- Holds the rear ball bearing of a rotating drive tube in a robot's arm. When the drive belts are changed, the plate that carries it comes off; the support stays on the tube's end with its bearing, and the belts pass over it. It doesn't hold the tube up meanwhile.
- Bearing: 45 x 58 x 7 mm; its inner ring is about 49 mm outside. It goes in from the front and must end flush there.
- The support sits in a recess of an aluminium plate, 88 mm wide and 12 mm deep. The plate must slide off it backwards.
- Four M5 screws come from behind on a 73 mm circle.
- A 33 mm coupling passes through the middle.
- Belt load: 30 Nm at a pulley radius of 40.7 mm, about 740 N plus pretension. Speed about 3,100 rpm.
- Annual quantity: 200.

This is a small ring with two fits that must run true to each other, so it is turned from C45. Steel keeps its grip on the pressed bearing and takes M5 threads that are opened at each belt change.

The outside is 87.96 mm, an easy slide in the 88 mm recess, and the ring fills its 12 mm depth. The bearing seat is 57.98 mm and 7 mm deep, for a light press. Behind it the bore narrows to 51 mm. That shoulder stops the outer ring, clears the turning inner ring by about 1 mm a side and lets the coupling through.

The four threads run right through. They leave about 5 mm of steel toward the bearing and the same toward the outside.

The model, in CadQuery:

```python
"""Tube support."""

import cadquery as cq

PLAY = 0.04  # off a pilot's diameter
RING_FIT = 0.02
LEAD = 0.5  # lead-in chamfer


def outer_seat(bearing):
    return bearing[1] - RING_FIT


def pilot(d):
    return d - PLAY


B6809 = (45, 58, 7)
SUPPORT_D, SUPPORT_T, SUPPORT_BORE = 88, 12, 51  # holds the tubes' rear bearing in the motor plate
SCREW_D, SCREW_CIRCLE, SCREW_COUNT = 5, 73, 4

# The disc, with the bearing's seat in its underside
support = (
    cq.Workplane("XY")
    .circle(pilot(SUPPORT_D) / 2)
    .extrude(SUPPORT_T)
    .faces("<Z")
    .workplane()
    .cboreHole(SUPPORT_BORE, outer_seat(B6809), B6809[2])
)

# A chamfer on each outside corner: the rims of both faces and both ends of the bore
rims = cq.selectors.StringSyntaxSelector("<Z or >Z")
bore_ends = cq.selectors.RadiusNthSelector(0)
support = support.edges(rims + bore_ends).chamfer(LEAD)

# Screws
result = (
    support.faces(">Z")
    .workplane(origin=(0, 0, SUPPORT_T))
    .polarArray(SCREW_CIRCLE / 2, 45, 360, SCREW_COUNT)
    .hole(SCREW_D)
)
```
